Two of these pins go into each stuffer gun, so 100,000 are needed a year. One is the trigger's pivot in a 15 mm thick plastic frame; the other pushes the 15 mm wide foot of hardened steel plates with about 1,000 N. Both pass through 5.2 mm holes in the trigger's two plastic cheeks, whose inner faces are 16.4 mm apart and outer faces 26.4 mm. The pin must stay in place while the trigger swings some 44 degrees at every squeeze, and nothing may stand more than 16 mm from the middle plane on either side, where the covers begin. Damp and salt from meat can reach it.

The plates spread 1,000 N over the middle 15 mm, and the cheeks support the pin about 21.4 mm apart. That bends it with 500 × (10.7 - 3.75) = 3,475 N·mm. On a 5 mm pin this is about 280 MPa. I use 420 stainless hardened to 50 HRC, because the pin also rubs on hardened plates.

At 100,000 a year it is cold headed. The head is 8 mm across and 1.5 mm thick, 1.6 times the shank, which one blow can form. The other end has a rolled groove, 4 mm in diameter and 0.75 mm wide, for a bought E-clip. Head and clip leave about 0.4 mm of play over the cheeks, so the pin can turn. The shank is 28.7 mm long and ends 15.5 mm from the middle plane, inside the covers. Both ends are chamfered.

The model, in OpenSCAD:

```openscad
// Trigger pin. Pivot and drive pin alike: the head lies on the trigger's left cheek, the clip on the right.

$fn = 96;
eps = 0.01;

CHAMFER = 0.5;
GAP = 0.2;
PIN_D = 5;
PIN_RIM = 1.5;
PIN_HEAD_T = 1.5;
// DIN 6799 4
CLIP_GROOVE = 4;
CLIP_D = 9;
CLIP_T = 0.7;
PIN_END = 1.2;
CHEEKS_W = 26.4;
CLIP_Z = -CHEEKS_W / 2 - 2 * GAP - CLIP_T;

// A plain ring, which cuts the clip's groove.
module make_ring(bore, outside, length) {
    difference() {
        cylinder(d = outside, h = length);
        translate([0, 0, -eps])
            cylinder(d = bore, h = length + 2 * eps);
    }
}

// Shaft and head in one turned profile, chamfered at both ends.
module pin_blank() {
    shaft_r = PIN_D / 2;
    head_r = shaft_r + PIN_RIM;
    bottom = CLIP_Z - PIN_END;
    head_z = CHEEKS_W / 2;
    top = head_z + PIN_HEAD_T;

    rotate_extrude()
        polygon([
            [0, bottom],
            [shaft_r - CHAMFER, bottom],
            [shaft_r, bottom + CHAMFER],
            [shaft_r, head_z],
            [head_r, head_z],
            [head_r, top - CHAMFER],
            [head_r - CHAMFER, top],
            [0, top]
        ]);
}

module pin() {
    difference() {
        pin_blank();
        translate([0, 0, CLIP_Z])
            make_ring(CLIP_GROOVE, CLIP_D, CLIP_T + GAP / 4);
    }
}

pin();
```
